Design the panel that shuts the underside of a belt conveyor, so that no finger reaches the belt's return run. It hangs from the flat undersides of two side frames, each 40 mm wide and centred 310 mm from the middle. Each has M6 threads at the middle and 270 mm either way along it.

Two cross tubes bound the opening lengthways. Their near faces are 310 mm from the middle, and they reach from 2 to 42 mm below the frames' undersides. The belt runs 8.5 mm above the plane of those undersides. The panel carries only its own weight, in damp, dusty air, and must come off for cleaning. One is needed per machine, 40 a year.

An opening of about 580 by 620 mm has to be closed within 8.5 mm of a moving belt, so the pan lies flat against the frames and everything that stiffens it points down.

I use 1.5 mm aluminium 5052, laser-cut, with a 15 mm lip folded down at each end. The lips stand 2 mm from the cross tubes, too little for a finger, and keep the free edges straight. At 648 mm wide, the sheet laps both frames and takes six M6 screws through 6.6 mm holes.

Taken as a strip spanning 620 mm, it sags under its own weight by 5·0.00004·620⁴/(384·21,600), about 3.5 mm, and away from the belt. The weak spot is a firm push from below, which can bend the middle up to the belt. A thicker sheet or a rib would cure that at the cost of mass.

CAD program (CadQuery, mm):

```python
"""Under pan. Shuts the underside between the cross tubes, so that no finger reaches the return run.
x runs across the belt and y along it, from the middle. The sheet's top, at z = 1.5, lies against the frames' undersides."""

import cadquery as cq

CLEAR = {3: 3.4, 4: 4.5, 5: 5.5, 6: 6.6, 8: 9, 10: 11, 12: 13.5}  # ISO 273, medium
FRAME_X = 310
LEG = 40
LEG_Y = 330
GUARD_T = 1.5
GUARD_PLAY = 2
GUARD_EAR_X = 324
PAN_SCREWS_Y = (-270, 0, 270)
PAN_LIP = 15
SIDES = (-1, 1)


def channel(width, height, radius):
    """A block along x that stands on the lips' lower edge, with its two long top edges rounded."""
    return (
        cq.Workplane("XY", origin=(0, 0, t - PAN_LIP))
        .box(2 * GUARD_EAR_X, width, height, centered=(True, True, False))
        .edges("|X and >Z")
        .fillet(radius)
    )


# The bends start at y = -end and end, with inside radius t.
t, end = GUARD_T, LEG_Y - LEG / 2 - GUARD_PLAY - 2 * GUARD_T
pan = channel(2 * (end + 2 * t), PAN_LIP, 2 * t).cut(channel(2 * (end + t), PAN_LIP - t, t))
pan = (
    pan.faces(">Z")
    .workplane(origin=(0, 0, 0))
    .pushPoints([(s * FRAME_X, y) for s in SIDES for y in PAN_SCREWS_Y])
    .hole(CLEAR[6])
)

result = pan
```
